At the lower end of a grab's closing cylinder, this part joins the rod to a 40 mm pin in the tine's fork. From the pin's axis, the rod's 50 mm shoulder stands 73.7 mm away with an M30 × 2 stub 36 mm long beyond it, and a 130 mm sleeve foot, with four M8 threads at 39 mm radius, 25° to either side of the pin's direction, lies against the same plane; the fork has a 46 mm slot and reaches 38 mm from the pin while it turns through 73° relative to the rod. The pin runs in a greased bush, 50 mm outside and 40 mm long, under 176 kN of push and 107 kN of pull, outdoors; 400 are needed a year.

Two shapes meet here: a round collar for the rod and a flat eye for the slot. Both start as one turned piece of S355 with a ball end of 42 mm radius, which is then milled to 40 mm wide. That leaves 3 mm of play in each side of the slot.

The collar is 100 mm across and begins 40.7 mm from the pin, so the fork passes it with 2.7 mm to spare. The rod's shoulder bears on it: 176,000 N over a ring from 30 to 48 mm is 160 MPa. The threaded socket, 38 mm deep, takes only the pull, and an M8 set screw locks it.

Beside the bush, the weakest section runs through the grease nipple's hole, where about 480 mm² carries half the pull: 53,500/480 = 111 MPa. Four counterbored holes hold the sleeve foot, and the grease nipple sits in a recess.

The part in CadQuery (millimetres):

```python
"""Rod eye, drawn upside down: the pin's axis is Y, through the origin, and the rod joins from -Z."""

import cadquery as cq
from math import cos, dist, radians, sin


def polar(radius, angle, centre=(0, 0)):
    return (centre[0] + radius * cos(radians(angle)), centre[1] + radius * sin(radians(angle)))


M8 = (8, 1.25)
M10_FINE = (10, 1)
HEAD_PIN, PIVOT = (200, 1370), (250, 535)
LEVER = (126, 268)  # rod pin, from the pivot
ROD_PIN = (PIVOT[0] + LEVER[0], PIVOT[1] + LEVER[1])
RETRACTED = dist(HEAD_PIN, ROD_PIN)
PIN_D = 40
EDGE = 1
CYLINDER_BUSH = (PIN_D, 50, 40)
NIPPLE_SEAT = (20, 7)  # recess for a grease nipple M10 x 1, DIN 71412
ROD_THREAD = (30, 2)
SOCKET_L = 38
RELIEF_W = 4
EYE_W = CYLINDER_BUSH[2]
COLLAR_D, COLLAR_TOP, COLLAR_END, ROD_EYE_R = 100, 520, 553, 42
FOOT_SCREWS = [polar(39, a) for a in (65, 115, 245, 295)]

COLLAR_Z, EYE_ROOT = COLLAR_TOP - RETRACTED, COLLAR_END - RETRACTED


def cylinder_eye(radius, root):
    """A ball-ended stub from its root on the axis, milled flat on both sides and bored for the bush."""
    return (
        cq.Workplane("XZ")
        .moveTo(0, root)
        .lineTo(radius, root)
        .lineTo(radius, 0)
        .threePointArc(polar(radius, 45), (0, radius))
        .close()
        .revolve(360, (0, 0), (0, 1))
        .intersect(cq.Workplane("XY").box(2 * radius + 2, EYE_W, 4 * radius))
        .cut(cq.Workplane("XZ").circle(CYLINDER_BUSH[1] / 2).extrude(EYE_W, both=True))
        .faces("<Y")
        .edges(cq.selectors.RadiusNthSelector(0))
        .chamfer(EDGE)  # lead-in for the bush
    )


SOCKET_RELIEF_D = ROD_THREAD[0] + 0.6


def rod_socket(mouth):
    """The blind thread that takes an end of the rod, with its relief."""
    thread = cq.Workplane("XY", origin=(0, 0, mouth)).circle(ROD_THREAD[0] / 2).extrude(SOCKET_L)
    relief = (
        cq.Workplane("XY", origin=(0, 0, mouth + SOCKET_L - RELIEF_W))
        .circle(SOCKET_RELIEF_D / 2)
        .extrude(RELIEF_W)
    )
    return thread.union(relief)


def lock_screw_hole():
    """A radial M8 thread into the rod socket, with its counterbore."""
    mouth = cq.Workplane("YZ", origin=(-(COLLAR_D / 2 - 16), 0, COLLAR_Z + 15))
    return mouth.circle(M8[0] / 2).extrude(21).union(mouth.circle(10 / 2).extrude(-18))


def nipple_hole(at, d, depth):
    """A grease hole along -X into the bore, with its seat, thread and drill point."""
    return (
        cq.Workplane("XY", origin=at)
        .polyline([
            (NIPPLE_SEAT[1] + 2, 0),
            (NIPPLE_SEAT[1] + 2, NIPPLE_SEAT[0] / 2),
            (0, NIPPLE_SEAT[0] / 2),
            (0, M10_FINE[0] / 2),
            (-8, M10_FINE[0] / 2),
            (-8, d / 2),
            (-depth, d / 2),
            (-depth - 0.3 * d, 0),
        ])
        .close()
        .revolve(360, (0, 0), (1, 0))
    )


eye = (
    cq.Workplane("XY", origin=(0, 0, COLLAR_Z))
    .circle(COLLAR_D / 2)
    .extrude(COLLAR_END - COLLAR_TOP)
    .union(cylinder_eye(ROD_EYE_R, EYE_ROOT))
    .cut(rod_socket(COLLAR_Z))
    .cut(lock_screw_hole())
    .cut(nipple_hole((ROD_EYE_R - NIPPLE_SEAT[1], 0, -12), 9, 16))
    .copyWorkplane(cq.Workplane("XY", origin=(0, 0, EYE_ROOT)))
    .pushPoints(FOOT_SCREWS)
    .cboreHole(9, 15, 8)
)

result = eye
```
